- This upright shaft carries a pick-and-place arm. It slides 30 mm up and down while a ball spline nut swings it 90°, up to 60 cycles a minute.
- Heights are from the box's underside, shaft lowered.
- Lifting spool: top face at 58 mm, with a 16 mm bore 11.5 mm deep; an M8 screw comes up through it to 60.5 mm.
- Spline nut: 94 to 144 mm, bore 20.4 mm. Two opposite rows of 4 mm balls, centres on a 21.2 mm circle, run without play.
- Above the nut: a 23 mm bore up to 211 mm.
- Rod seal, guide bush and wiper, all for 22 mm: 212 to 255.5 mm.
- Arm: clamp hub, 22 mm bore, 40 mm long, with an M6 end screw. The top may reach 345 mm.
- The shaft is inserted from above, through the nut.
- Load: 20 N m; 200 N of lift, applied 19 mm off the axis.
- Oil below the seal, grease in the bush.
- 300 a year.

Balls, seal lips and a bush all run directly on this shaft, so it needs a hard, ground surface. It is turned from 100Cr6, induction hardened and ground between centres, and its ball grooves are honed. The tapped ends stay soft, and hold the shaft true for grinding. In 90° countersinks only 0.5 mm wider all round than the threads, a 60° centre would ride on the first thread. So the countersinks are 60°, narrowing from 9.6 to 6.4 mm at the M6 end and from 12.2 to 8.4 mm at the M8 end. Below each, a plain recess of the narrower width reaches 5 mm from the end face at the M6 end and 6 mm at the M8 end, so that the centre's point clears the thread. The spool's screw reaches 13.5 mm into the shaft, which leaves it 13.5 − 6 = 7.5 mm of thread, enough in steel. The arm's screw finds its thread from 5 to 16 mm below the end face.

The lower part is 20 mm in diameter and passes down through the nut. The upper part is 22 mm, for bush and arm. It starts at 170 mm, so even when raised by 30 mm it begins 12 mm below the rod seal.

Two opposite grooves carry the torque, with 20/0.0212 = 943 N on each row of balls. They are open at the foot and run out at the top into a 17 mm neck, just deeper than the grooves, so cutter and hone can pass through. The neck is the weakest section in torsion: 16 × 20,000/(π × 17³) = 21 MPa.

At the foot a 15.98 mm spigot centres the spool, and the shoulder above it seats on the spool's top. The upper end stands 51.5 mm clear of the wiper when lowered, enough for the 40 mm hub.

The part in FreeCAD (millimetres):

```python
"""Output shaft."""

import math
import FreeCAD as App
import Part
from FreeCAD import Vector

SLIP = 0.02
SPLINE_D = 20
BALL_D = 4
BALL_CIRCLE = 21.2
SPLINE_END, RUN_OUT_D, RUN_OUT_END, RUN_OUT_R = 147, 17, 169, 2.5  # the grooves run out into a neck
PIVOT_Z = 45
SPOOL_H = 26
FOOT_D = 16
FOOT_L = 11
SPOOL_Z1 = PIVOT_Z + SPOOL_H / 2
FOOT_THREAD = (8, 6.8, 17, 20)
OUTPUT_D, OUTPUT_TOP, OUTPUT_THREAD = 22, 307, (6, 5, 16, 20)
FOOT_CENTRE, OUTPUT_CENTRE = (12.2, 8.4, 6), (9.6, 6.4, 5)  # countersink's mouth, recess's width and its depth from the end face
ORIGIN = Vector(0, 0, 0)
AXIS_Z = Vector(0, 0, 1)
DOWN = App.Rotation(Vector(1, 0, 0), 180)


def section(*points):
    """Half section of a round piece, from (diameter, z) corners."""
    corners = [Vector(d / 2, 0, z) for d, z in points]
    return Part.Face(Part.makePolygon(corners + corners[:1]))


def point_length(d):
    return d / 2 / math.tan(math.radians(59))


def drilled(d, depth):
    """A blind hole along -z, with the drill's point."""
    profile = section((0, 0), (d, 0), (d, -depth), (0, -depth - point_length(d)))
    return profile.revolve(ORIGIN, AXIS_Z, 360)


def tapped(d, core, depth, drill_depth):
    return drilled(core, drill_depth).fuse(Part.makeCylinder(d / 2, depth, ORIGIN, -AXIS_Z))


def centre_hole(d, recess, depth):
    """A 60 degree seat for a grinding centre, and a recess that keeps its point off the thread."""
    seat = (d - recess) / 2 / math.tan(math.radians(30))
    profile = section((0, 0), (d, 0), (recess, -seat), (recess, -depth), (0, -depth))
    return profile.revolve(ORIGIN, AXIS_Z, 360)


foot = SPOOL_Z1 - FOOT_L
shaft = section((0, foot), (FOOT_D - 1, foot), (FOOT_D - SLIP, foot + 0.5), (FOOT_D - SLIP, SPOOL_Z1), (SPLINE_D, SPOOL_Z1), (SPLINE_D, RUN_OUT_END), (OUTPUT_D, RUN_OUT_END + 1),
                (OUTPUT_D, OUTPUT_TOP - 1), (OUTPUT_D - 2, OUTPUT_TOP), (0, OUTPUT_TOP)).revolve(ORIGIN, AXIS_Z, 360)

# neck
x0 = RUN_OUT_D / 2
x1 = x0 + RUN_OUT_R
x2 = x1 + RUN_OUT_R
z0 = SPLINE_END + RUN_OUT_R
z1 = RUN_OUT_END - RUN_OUT_R
slot = Part.Wire([
    Part.Arc(Vector(x0, 0, z0), Vector(x1, 0, SPLINE_END), Vector(x2, 0, z0)).toShape(),
    Part.LineSegment(Vector(x2, 0, z0), Vector(x2, 0, z1)).toShape(),
    Part.Arc(Vector(x2, 0, z1), Vector(x1, 0, RUN_OUT_END), Vector(x0, 0, z1)).toShape(),
    Part.LineSegment(Vector(x0, 0, z1), Vector(x0, 0, z0)).toShape(),
])
shaft = shaft.cut(Part.Face(slot).revolve(ORIGIN, AXIS_Z, 360))

# ball grooves
for y in (-BALL_CIRCLE / 2, BALL_CIRCLE / 2):
    shaft = shaft.cut(Part.makeCylinder(BALL_D / 2, SPLINE_END + RUN_OUT_R - SPOOL_Z1, Vector(0, y, SPOOL_Z1)))

for place, hole, centre in ((App.Placement(Vector(0, 0, OUTPUT_TOP), App.Rotation()), OUTPUT_THREAD, OUTPUT_CENTRE),
                            (App.Placement(Vector(0, 0, foot), DOWN), FOOT_THREAD, FOOT_CENTRE)):
    tool = tapped(*hole).fuse(centre_hole(*centre))
    shaft = shaft.cut(tool.transformed(place.toMatrix()))

result = shaft.removeSplitter()
Part.show(result)
```
